Seven 4.5 mm leads, 13.5 mm across when bundled, twist by ±170° inside a robot's roll joint. Just beyond, the twist must end, so that it never reaches the connector there. Two of these parts, facing each other, do this at each of two joints.

- z = 0 is the foot of the arm; the joint's flange lies at z = −12 and has M4 threads at y = ±28.
- The connector's socket is Ø24, from z = 32 upwards. From z = 38 to 44 it has a neck of Ø21 with two flats 19 apart.
- The socket must neither turn nor pull out when its plug is locked by hand.
- Around it is a hollow 35 mm wide in y above z = 0; below that, an opening of 34 × 72 mm.
- The leads must be replaceable.
- 400 a year.

Leads and connector have to go in sideways, so the clamp is split along its length into two identical halves. Together they form a 30 mm square post, 62 mm tall, which fits the hollow.

The leads are squeezed in a 12.8 mm bore from z = 4 to 20, 0.7 mm under the bundle. A 1 mm slit between the halves leaves room to draw them together. The bore opens to 20 mm at each end through rounded flares, so the leads do not bend over an edge. Higher up, a pocket closes round the socket's neck: its flats stop turning and its shoulders stop pulling.

Each half has one screw hole and one pilot, so two tapping screws cross the slit. A 6 mm thick foot on each half takes an M4 into the flange. At 400 a year a mould would hardly repay; powder printing in PA12 gives the shape directly.

The part in FreeCAD (millimetres):

```python
"""Lead clamp. Two of these are screwed together and onto a roll joint's flange. They squeeze the leads where the twist ends"""

import math
import FreeCAD as App
import Part
from FreeCAD import Vector

CLEAR = {3: 3.4, 4: 4.5, 5: 5.5, 6: 6.6, 8: 9}
SINK = {3: 6, 4: 8, 5: 10, 6: 11, 8: 15}  # counterbores and spot faces
TAPPING_PILOT = 3.3  # for a 4.2 screw in PA12
COLLAR_WEB = 12
LEAD_CLAMP, LEAD_CLAMP_TOP, LEAD_CLAMP_SLIT = (30, 5), 50, 1  # square and corner
LEAD_GRIP, LEAD_MOUTH = (12.8, 4, 20), 20  # squeezes the seven leads, which lie 13.5 across: bore, from, to; the bore before and behind it
LEAD_CLAMP_FOOT, LEAD_CLAMP_R = (12, 6), 28  # width and thickness; the place of its screw
LEAD_SCREW, LEAD_SCREW_SEAT = (10.5, 12), 5.5  # a screw across the slit: x and z; y under its head
COUPLER, COUPLER_BACK, COUPLER_NECK = 24, 32, (21, 19, 38, 44)  # the socket; its neck: diameter, across the flats, from, to


def coupler_neck(play=0):
    diameter, flats, low, high = COUPLER_NECK
    neck = Part.makeCylinder(diameter / 2 + play, high - low, Vector(0, 0, low + play))
    width = flats + 2 * play
    return neck.common(Part.makeBox(width, COUPLER, high - low, Vector(-width / 2, -COUPLER / 2, low + play)))


(side, corner), (grip, low, high), (wide, thick), (x, z), (*_, neck_foot, neck_top) = LEAD_CLAMP, LEAD_GRIP, LEAD_CLAMP_FOOT, LEAD_SCREW, COUPLER_NECK
foot, mouth, seat, flare, play = -COLLAR_WEB, LEAD_MOUTH / 2, COUPLER / 2, 8, 0.2
slit = LEAD_CLAMP_SLIT / 2
bend = 8  # radius between the grip and its flares
slope = math.atan2(mouth - grip / 2, flare)


def bend_arc(end, way):
    """The arc from the flare to the grip, at the grip's low end (way 1) or high end (way -1)."""
    points = []
    for angle in (slope, slope / 2, 0):
        rise = bend * (math.tan(slope / 2) - math.sin(angle))
        points.append(Vector(grip / 2 + bend * (1 - math.cos(angle)), 0, end + way * rise))
    return points


# block with two rounded corners, on one side of the slit
half = Part.makeBox(side, side / 2 - slit, LEAD_CLAMP_TOP - foot, Vector(-side / 2, slit, foot))
half = half.makeFillet(corner, [e for e in half.Edges if e.BoundBox.ZLength > side and e.BoundBox.YMin > corner])

# foot with its screw hole
tongue = Part.makeBox(wide, LEAD_CLAMP_R - slit, thick, Vector(-wide / 2, slit, foot))
tongue = tongue.fuse(Part.makeCylinder(wide / 2, thick, Vector(0, LEAD_CLAMP_R, foot)))
tongue = tongue.cut(Part.makeCylinder(CLEAR[4] / 2, thick, Vector(0, LEAD_CLAMP_R, foot)))
half = half.fuse(tongue).removeSplitter()

# bore for the leads and socket for the coupler
a, b, c = bend_arc(low, 1)
f, e, d = bend_arc(high, -1)
edges = Part.makePolygon([Vector(0, 0, foot), Vector(mouth, 0, foot), Vector(mouth, 0, low - flare), a]).Edges
edges.append(Part.Arc(a, b, c).toShape())
edges.append(Part.makeLine(c, d))
edges.append(Part.Arc(d, e, f).toShape())
edges += Part.makePolygon([
    f,
    Vector(mouth, 0, high + flare),
    Vector(mouth, 0, COUPLER_BACK - play),
    Vector(seat, 0, COUPLER_BACK - play),
    Vector(seat, 0, neck_foot + play),
    Vector(0, 0, neck_foot + play),
    Vector(0, 0, foot),
]).Edges
bore = Part.Face(Part.Wire(edges)).revolve(Vector(0, 0, 0), Vector(0, 0, 1), 360)
half = half.cut(bore)
half = half.cut(coupler_neck(play))
half = half.cut(Part.makeCylinder(seat, LEAD_CLAMP_TOP, Vector(0, 0, neck_top - play)))

# screws across the slit
along = Vector(0, 1, 0)
half = half.cut(Part.makeCylinder(CLEAR[4] / 2, side / 2, Vector(x, 0, z), along))
half = half.cut(Part.makeCylinder(SINK[5] / 2, side / 2, Vector(x, LEAD_SCREW_SEAT, z), along))
half = half.cut(Part.makeCylinder(TAPPING_PILOT / 2, side / 2 - 2.5, Vector(-x, 0, z), along))

result = half.removeSplitter()
Part.show(result)
```
